A circuit board hangs under the deck of a field robot, components down, where the rear wheels throw soil at it. Please design its cover. Datum: middle of the component face, x and y in the board, z down.

The board is 86 x 54 x 1.6 mm. Four M3 screws at x ±30, y ±20 go through cover and board into standoffs. The deck's underside is at z −7.6. Two tall parts: a relay 12.7 x 29 x 15.7 high at (0, 1.5), and a regulator 11.6 x 8.5 x 11 at (−17, −21). Sockets that must stay reachable from below: a row of three, 8.4 x 28, at (36.5, 0) and another at (−36.5, 0), both 9 high; one 15.8 x 8.4, 9 high, at (0, −21); one 13.8 x 4.5, 6 high, at (17.5, −21).

Posts and cases around it leave 93 x 64 mm, and leads pass 22 mm below the face. One is needed a year.

For a single thin shell with pockets at several depths I print PA12 powder. A mould makes no sense for one, and folded sheet could short the board.

The shell is 92 x 60 mm with 1.5 mm walls, which leaves 1.5 mm round the board. Its rim stops 0.3 mm short of the deck, so soil can't fly in from the side and the screws still clamp the board and not the rim. The floor lies 9 mm from the board, level with the tall sockets.

Only relay and regulator need more, so each gets its own hood with 0.8 mm air at the sides and 1 mm on top. The deepest point is 18.2 mm, clear of the leads. Four 7 mm bosses reach from the floor to the board and carry the screw force past the components. The windows leave 0.5 mm or more round each socket, so plugs go in with the cover on.

The model, in CadQuery:

```python
"""Motor board cover. Origin: on the middle of the board's face. Its rim reaches up to the deck, and the plugs go in through windows."""

import cadquery as cq

SHEET = 2
M3_CLEAR = 3.4
BOARD_T = 1.6
THIN_WALL, COVER_PLAY = 1.5, 0.3
MOTOR_BOARD = (86, 54)
MOTOR_BOARD_SCREW = (30, 20)
MOTOR_BOARD_DROP = 8
MOTOR_BOARD_ROOM = 9
MOTOR_OUTLETS = [(a, b) for a in (36.5, -36.5) for b in (10, -10, 0)]  # six sockets in two rows; the middle one of each row places its window
FEED_SOCKET, LIMIT_SOCKET = (0, -21), (17.5, -21)
BRAKE_AT, BRAKE, REGULATOR_AT, REGULATOR = (0, 1.5), (12.7, 29, 15.7), (-17, -21), (11.6, 8.5, 11)
BOTH = (-1, 1)


def corners(x, y):
    return [(i * x, j * y) for j in BOTH for i in BOTH]


def bores(d, spots, low, high):
    """Upright holes, or bosses, from one height to another."""
    return cq.Workplane("XY").workplane(offset=low).pushPoints(spots).circle(d / 2).extrude(high - low)


def rounded(spots, x, y, radius, low, high):
    """Upright blocks with rounded corners, from one height to another."""
    return (
        cq.Workplane("XY")
        .workplane(offset=low)
        .pushPoints(spots)
        .rect(x, y)
        .extrude(high - low)
        .edges("|Z")
        .fillet(radius)
    )


rim, floor = COVER_PLAY + SHEET - MOTOR_BOARD_DROP - BOARD_T, MOTOR_BOARD_ROOM + THIN_WALL
screws, hoods = corners(*MOTOR_BOARD_SCREW), ((BRAKE_AT, BRAKE), (REGULATOR_AT, REGULATOR))


def shape(wall):
    """The room under the cover with its hoods, grown by a wall."""
    x, y = (size + 2 * (THIN_WALL + wall) for size in MOTOR_BOARD)
    body = rounded([(0, 0)], x, y, 2 + wall, rim, MOTOR_BOARD_ROOM + wall)
    for at, (wide, long, high) in hoods:
        hood = (
            cq.Workplane("XY")
            .center(*at)
            .rect(wide + 2 * (0.8 + wall), long + 2 * (0.8 + wall))
            .extrude(high + 1 + wall)
        )
        body = body.union(hood)
    return body


cover = (
    shape(THIN_WALL)
    .cut(shape(0))
    .union(bores(7, screws, 0, MOTOR_BOARD_ROOM))
    .cut(bores(M3_CLEAR, screws, 0, floor))
)
for spots, x, y in (
    ([at for at in MOTOR_OUTLETS if not at[1]], 10.5, 29.5),
    ([FEED_SOCKET], 17, 9.4),
    ([LIMIT_SOCKET], 15, 6),
):
    cover = cover.cut(rounded(spots, x, y, 0.5, MOTOR_BOARD_ROOM, MOTOR_BOARD_ROOM + BRAKE[2]))

result = cover
```
